Clamped against the inside of a cabinet door, this piece closes the front of a rotary switch and holds its snap mechanism. Sizes in mm from the shaft axis; depths from the outer face of a 2 mm door. Seen from behind, x runs to the right and y up, and angles count anticlockwise from x.

- Door: sheet of 1 to 4, central hole 22.5, four 3.5 thread-forming screws on a 48 square, reaching depth 13.
- Rear housing: flange 56 square at depth 12.6. Its two bosses, 5.8 to 6 thick, at (15, 23.3) and (-15, -23.3), reach forward to 6.5 and take 2.9 screws from the front.
- Rotor: hub radius 7, two lugs 4.2 wide to radius 9.7. It turns 68°, with the lugs from 46.5° to 114.5°, and must be stopped there. Two lobes in line with the lugs reach radius 11.5 at depths of 4 to 12.6.
- Two sliders, 8.3 square, above and below the axis at depth 8.3; their springs push outward with 60 N, 26.4 from the axis.
- Cam: two opposite segments of a drum of radius 10.3 to 12.3, front at depth 9.3, with tracks outside them to radius 15.8. At off they span -49° to 4° and 131° to 184°; the tracks' front is at depth 10.8 at the 4° and 184° ends, and at 15.3 at the other two. The cam turns 45° anticlockwise to on, must be stopped 1.5° past either end, and thrusts forward with 52 N on the left and right.
- Flame-retardant; 200,000 a year.

Bearing, guides, stops and screw bosses all lie along the shaft, so one two-plate moulding in PA6-GF30 V0 provides them, parted at the seam.

It is a tray 56 mm square with a 2 mm floor. A spigot 0.9 mm high and up to 22.2 mm across centres it in the door's hole and stays within even a 1 mm sheet. It also lengthens the rotor's bearing to 2.9 mm. Two slots beside that bearing let the lugs swing 68°, and their ends are the stops.

Four ribs 1.8 mm thick guide the sliders from 11.2 mm off the axis out to the wall, which takes the springs. Two pads at depth 9.3 meet the cam's drum where the thrust arrives, so the floor is loaded close to that point. Further ribs limit the cam's turn.

The four corner bosses are cored through, 2.9 to 2.7 mm, for the door screws. The two housing screws seat in recesses in the front face, where the door covers them.

The model, in CadQuery:

```python
"""Front housing, drawn about the shaft axis.

z is the depth from the door's outer face, and y is up in the switch. "Down" below means toward the door.
"""

from math import cos, radians, sin
import cadquery as cq

DRAFT, ROOT = 0.5, 0.6  # draft of the walls and ribs, and the radius round the floor inside; the rotor's bearing and slots and the housing screws' recesses are straight
DOOR = 2  # sheet of 1 to 4 between gasket and front housing
FIXING, DOOR_HOLE = 48, 22.5  # four-hole door fixing (holes 48), round a central hole
THROW = 90
PLAY = 22  # free play between handle and rotor, through which the sliders throw the rotor ahead of the hand
LAG = 23  # lost motion between rotor and cam: the contacts make and break only within that throw
CREST = 43.5  # the rotor's turn from off until the sliders pass the lobes' tips, nearer to on than to off, so that a welded contact stops the handle well short of off, where it can be padlocked
SWING = THROW - PLAY
CAM_SWING = SWING - LAG
CASE, CASE_R, CASE_WALL, CASE_FLOOR, SEAM, SPIGOT_H = 56, 4, 1.6, 4, 12.6, 0.9
CASE_ROOM = CASE - 2 * CASE_WALL
CASE_SCREWS = [(15, 23.3), (-15, -23.3)]
CASE_SEAT, BOSS_END, BOSS_R = 4.7, 6.5, 3
GUIDE_FROM, GUIDE_T, CAM_STOP_R, CAM_STOP_T, PAD_W = 11.2, 1.8, 11.3, 1.4, 10
HUB_R = 7
LUG_W = 4.2
LUG_R = 9.7
ROTOR_OFF = 90 - CREST  # the lobes' angle at off
SLIDER_PLAY = 0.1
SLIDER_W = 8.3
DRUM_R = 12.3
DRUM_WALL = 2
DRUM_FRONT = 9.3
TRACK_R = 15.8
RUN_OUT = 4
OVERRUN = 1.5


def level(z):
    return cq.Workplane("XY", origin=(0, 0, z))


def facing_down(z):
    return cq.Workplane(cq.Plane(origin=(0, 0, z), xDir=(1, 0, 0), normal=(0, 0, -1)))


def polar(r, angle):
    return r * cos(radians(angle)), r * sin(radians(angle))


def rounded_block(size, radius, depth):
    """A drafted square block with rounded corners, from the seam down."""
    outline = cq.Sketch().rect(size, size).vertices().fillet(radius)
    return facing_down(SEAM).placeSketch(outline).extrude(depth, taper=DRAFT)


def cones(points, r1, r2, height):
    """Upright cones that stand on the points of a workplane."""
    cone = cq.Solid.makeCone(r1, r2, height)
    return points.eachpoint(lambda loc: cone.moved(loc), True)


def lug_ways(start, swing):
    """A bearing for the rotor's hub, with two slots in which its lugs swing from that angle on."""
    sector = [(0, 0), polar(2 * LUG_R, start), polar(2 * LUG_R, start + swing), (0, 0)]
    return (
        cq.Sketch()
        .rect(4 * LUG_R, LUG_W, angle=start)
        .rect(4 * LUG_R, LUG_W, angle=start + swing)
        .polygon(sector)
        .polygon(sector, angle=180)
        .circle(LUG_R + 0.2, mode="i")
        .circle(HUB_R + 0.12)
        .clean()
    )


case = rounded_block(CASE, CASE_R, SEAM - DOOR)
room = rounded_block(CASE_ROOM + 0.1, CASE_R - 1, SEAM - CASE_FLOOR)
case = case.cut(room.faces("<Z").edges().fillet(ROOT))

# spigot that centres the body in the door's hole
case = case.union(
    cones(level(DOOR - SPIGOT_H).pushPoints([(0, 0)]), DOOR_HOLE / 2 - 0.3, DOOR_HOLE / 2 - 0.15, SPIGOT_H)
)

# bosses for the fixing screws
case = case.union(cones(level(CASE_FLOOR).rarray(FIXING, FIXING, 2, 2), 3.7, 3.55, SEAM - CASE_FLOOR))

# guides over the sliders' whole length
guide_l = (CASE - CASE_WALL) / 2 - GUIDE_FROM
case = case.union(
    level(CASE_FLOOR)
    .rarray(SLIDER_W + 2 * SLIDER_PLAY + GUIDE_T, 2 * GUIDE_FROM + guide_l, 2, 2)
    .rect(GUIDE_T, guide_l)
    .extrude(SEAM - CASE_FLOOR, taper=DRAFT)
)

# stops for the cam, clear of the lobes: past on they meet the tracks' ends, past off the drum's, as the tracks there lie behind the seam
for side, start in ((1, DRUM_R), (-1, CAM_STOP_R)):
    x, y = (start + TRACK_R) / 2, side * CAM_STOP_T / 2
    case = case.union(
        level(CASE_FLOOR)
        .transformed(rotate=(0, 0, side * (CAM_SWING + RUN_OUT + OVERRUN)))
        .pushPoints([(x, y), (-x, -y)])
        .rect(TRACK_R - start, CAM_STOP_T)
        .extrude(SEAM - CASE_FLOOR, taper=DRAFT)
    )

# pads take the cam's thrust close to where it arrives
pad_t = DRUM_WALL - 0.1
pad_x = DRUM_R - DRUM_WALL + pad_t / 2
case = case.union(
    level(CASE_FLOOR)
    .pushPoints([(pad_x, 0), (-pad_x, 0)])
    .rect(pad_t, PAD_W)
    .extrude(DRUM_FRONT - CASE_FLOOR, taper=DRAFT)
)

case = case.union(cones(level(CASE_FLOOR).pushPoints(CASE_SCREWS), 4.4, 4.3, BOSS_END + 1 - CASE_FLOOR))
case = case.cut(level(BOSS_END).pushPoints(CASE_SCREWS).circle(BOSS_R + 0.05).extrude(1))
case = (
    case.copyWorkplane(facing_down(DOOR))
    .pushPoints([(x, -y) for x, y in CASE_SCREWS])
    .cboreHole(2 * 1.6, 2 * 3, CASE_SEAT - DOOR, BOSS_END)
)
case = case.cut(cones(level(DOOR).rarray(FIXING, FIXING, 2, 2), 1.45, 1.35, SEAM - DOOR))

# the slots' ends stop the rotor
case = case.cut(level(CASE_FLOOR).placeSketch(lug_ways(ROTOR_OFF, SWING)).extrude(-CASE_FLOOR))

result = case
```
